- Job: tells an inductive safety switch that a track carriage has run past its end of travel.
- Switch: 18 mm face looking straight down, sensing distance 5 mm. It passes 15 mm above a 3 mm steel deck, on which the flag stands.
- Datum: the point on the deck under the switch's centre when it must trip. The carriage can run on for 70 mm, and the signal must last all the way.
- The switch must not see the deck itself.
- No load except a boot now and then; grinding dust and spatter.
- The head of a deck screw comes within 25 mm of the switch's line; all other neighbours leave at least 40 mm free to either side.
- 200 a year.

The flag has to bring steel within 5 mm of the switch face and keep it there for 70 mm. A 12 mm thick plate leaves a 3 mm gap, while the bare deck, at 15 mm, stays unseen.

It is 100 mm long with one end at the trip point. At full overrun the switch's centre is 70 mm in and its face reaches 79 mm, so 21 mm remain. The 30 mm width covers the 18 mm face with 6 mm to spare on each side.

Mild steel S235 gives an inductive switch its full range, which aluminium would not, and it can be welded straight to the deck, so the plate needs no holes. It is laser-cut from 12 mm plate, with 3 mm corners. The plate's own thickness sets the gap, so nothing is machined.

CAD program (build123d, mm):

```python
"""Switch flag. The origin is the middle of its upper face, 12 over the deck and 50 past the trip point."""

import math
from collections import namedtuple
from types import SimpleNamespace as Size
from build123d import *

Z = Vector(0, 0, 1)
STRINGER = Size(w=30, h=40, wall=3, r=6, ys=(-195, 0, 195))  # under the deck, the first under the switch flags; a step of 1500 N bends one by 1 mm with 80 MPa, and the sheet between two with 145 MPa
FLAG = Size(l=100, w=30, t=12, y=STRINGER.ys[0])
Seat = namedtuple("Seat", "name plane d depth rise cored lead", defaults=(0, 0, 0, 0))  # round face or bore: from rise above the plane to depth below
Flat = namedtuple("Flat", "name plane l w rise")  # faced rectangle
Keyseat = namedtuple("Keyseat", "name plane l w depth")  # slot with round ends along the plane's x


def rounded(points):
    """A polygon of (x, y) or (x, y, corner radius)."""
    spots, turns = [Vector(p[0], p[1]) for p in points], []
    for k, (spot, point) in enumerate(zip(spots, points)):
        r = point[2] if len(point) > 2 else 0
        back, on = (spots[k - 1] - spot).normalized(), (spots[(k + 1) % len(spots)] - spot).normalized()
        half = math.radians(back.get_angle(on)) / 2
        turns.append([spot + back * (r / math.tan(half)), spot + (back + on).normalized() * (r / math.sin(half) - r), spot + on * (r / math.tan(half))] if r else [spot])
    edges = []
    for turn, following in zip(turns, turns[1:] + turns[:1]):
        edges += [Edge.make_three_point_arc(*turn)] if len(turn) > 1 else []
        edges += [Edge.make_line(turn[-1], following[0])] if (turn[-1] - following[0]).length > 1e-6 else []
    sketch = Face(Wire(edges))
    return sketch if sketch.normal_at().Z > 0 else -sketch


def oblong(x0, x1, y0, y1, r=0):
    return rounded([(x0, y0, r), (x1, y0, r), (x1, y1, r), (x0, y1, r)])


def spun(profile, plane=Plane.XY):
    """A profile of (radius, height[, corner]) revolved about the plane's normal."""
    return Solid.revolve(Plane.XZ * rounded(profile), 360, Axis.Z).moved(plane.location)


def slab(x0, x1, y0, y1, z0, z1, r=0):
    return Solid.extrude(Pos(0, 0, z0) * oblong(x0, x1, y0, y1, r), Z * (z1 - z0))


def key(l, w, z0, z1):
    """A bar with round ends along x."""
    x, r = (l - w) / 2, w / 2
    ends = [Edge.make_three_point_arc((side * x, -side * r), (side * l / 2, 0), (side * x, side * r)) for side in (1, -1)]
    return Solid.extrude(Pos(0, 0, z0) * Face(Wire([ends[0], Edge.make_line((x, r), (-x, r)), ends[1], Edge.make_line((-x, -r), (x, -r))])), Z * (z1 - z0))


def machine(features):
    """Cuts seats, flats and holes into the piece that is being built."""
    bores = []
    for f in features:
        if isinstance(f, Flat):
            add(slab(-f.l / 2, f.l / 2, -f.w / 2, f.w / 2, 0, f.rise, 10 if min(f.l, f.w) > 72 else 5).moved(f.plane.location), mode=Mode.SUBTRACT)
        elif isinstance(f, Keyseat):
            add(key(f.l, f.w, -f.depth, 1).moved(f.plane.location), mode=Mode.SUBTRACT)
        elif isinstance(f, Seat):
            r = f.d / 2
            mouth = [(r, -f.lead), (r + f.lead, 0), (0, 0)] if f.lead else [(r, f.rise), (0, f.rise)]
            add(spun([(0, -f.depth), (r, -f.depth), *mouth], f.plane), mode=Mode.SUBTRACT)
        else:
            mouth = [(f.d / 2, -f.sunk[1]), (f.sunk[0] / 2, -f.sunk[1]), (f.sunk[0] / 2, 1)] if f.sunk else [(f.d / 2, 1)]
            bore = spun([(0, -f.depth), (f.d / 2, -f.depth), *mouth, (0, 1)])
            bores += [bore.moved(f.plane.location * Pos(x, y)) for x, y in f.points]
    if bores:
        add(bores, mode=Mode.SUBTRACT)


def centred(l, w, r=0):
    return oblong(-l / 2, l / 2, -w / 2, w / 2, r)


outline = centred(FLAG.l, FLAG.w, 3)
t = FLAG.t
features = ()

with BuildPart() as piece:
    with BuildSketch():
        add(outline)
    extrude(amount=-t)
    machine(features)

result = piece.part
```
